Tension member of a spring latch that holds a pump's hinged block shut. Distances run along the part from the axis it swings on; mm.
- It swings on an upright journal, 3.95 in diameter and 4.1 high, under a 6.5 head.
- When shut it lies in a fork from 10.5 to 18.5, in a gap that narrows to 4.8.
- A plastic slide with a 4.2 bore bears on the fork's back at 18.5. From there outward the bore has a flat, 1.3 from its axis. The slide must not turn on the rod. With the latch open, it must stop 0.5 nearer the journal.
- A spring and washer follow. An M4 nut, 7.5 long, has its inner face at 32.5 and is screwed in by up to 1.5 to set the force.
- Tension: up to 33 N.
- The user swings it by the nut.
- 5,000 a year, wiped with ethanol.

Everything on this rod threads on from one end, so it is a single turned piece of 303 stainless with a 4 mm shank and an eye at the other end.

The eye is turned to 7 mm, then milled flat to 4 mm thick, which leaves 0.1 mm of height on the journal. Its bore is reamed to 4 mm, with 1.5 mm of metal at each side at mid-thickness and 0.9 mm at the flats. The 4 mm shank passes the fork's gap with 0.4 mm a side.

A flat 1.2 mm from the axis starts at 18 mm and runs to the rod's end. It keys the slide. Its end is a step that catches the slide 0.5 mm short of the 18.5 mm working place, so no separate stop or pin is needed.

The M4 thread covers the last 15.5 mm, to 45 mm, enough for the nut's full adjustment. Strength is no issue: at the thread's root, with the flat cut away, about 7 mm² carries 33 N, or 5 MPa.

CAD program (OpenSCAD, mm):

```openscad
// Swing rod. Along x, with the eye at the origin.

$fn = 96;

M4 = 4;
FORK_BACK = 13;
POST = [-5.5, 32];
EYE_D = 7;
EYE_T = 4;
EYE_HOLE = 4;
EYE_FLAT = 4.2;
EYE_SHOULDER = 6.8;
ROD_END = 45;
// a flat keys the slide; its end stops the slide this far past its working place
ROD_FLAT = 1.2;
BLOCK_FLOAT = 0.5;
FLAT_START = FORK_BACK - BLOCK_FLOAT - POST[0];
CHAMFER = 0.5;

// the eye's blank and the rod, turned about x
module blank() {
    rotate([0, 90, 0])
        rotate_extrude()
            polygon([
                [0, -EYE_D / 2],
                [EYE_D / 2 - CHAMFER, -EYE_D / 2],
                [EYE_D / 2, -EYE_D / 2 + CHAMFER],
                [EYE_D / 2, EYE_SHOULDER],
                [M4 / 2, EYE_SHOULDER],
                [M4 / 2, ROD_END - CHAMFER],
                [M4 / 2 - CHAMFER, ROD_END],
                [0, ROD_END]
            ]);
}

difference() {
    blank();

    // flats of the eye
    for (z = [-1, 1])
        translate([EYE_FLAT - EYE_D, 0, z * EYE_T])
            cube([2 * EYE_D, 2 * EYE_D, EYE_T], center = true);

    // flat of the rod
    translate([FLAT_START, -M4 / 2, ROD_FLAT])
        cube([ROD_END, M4, M4]);

    // hole of the eye
    cylinder(d = EYE_HOLE, h = 2 * EYE_D, center = true);
}
```
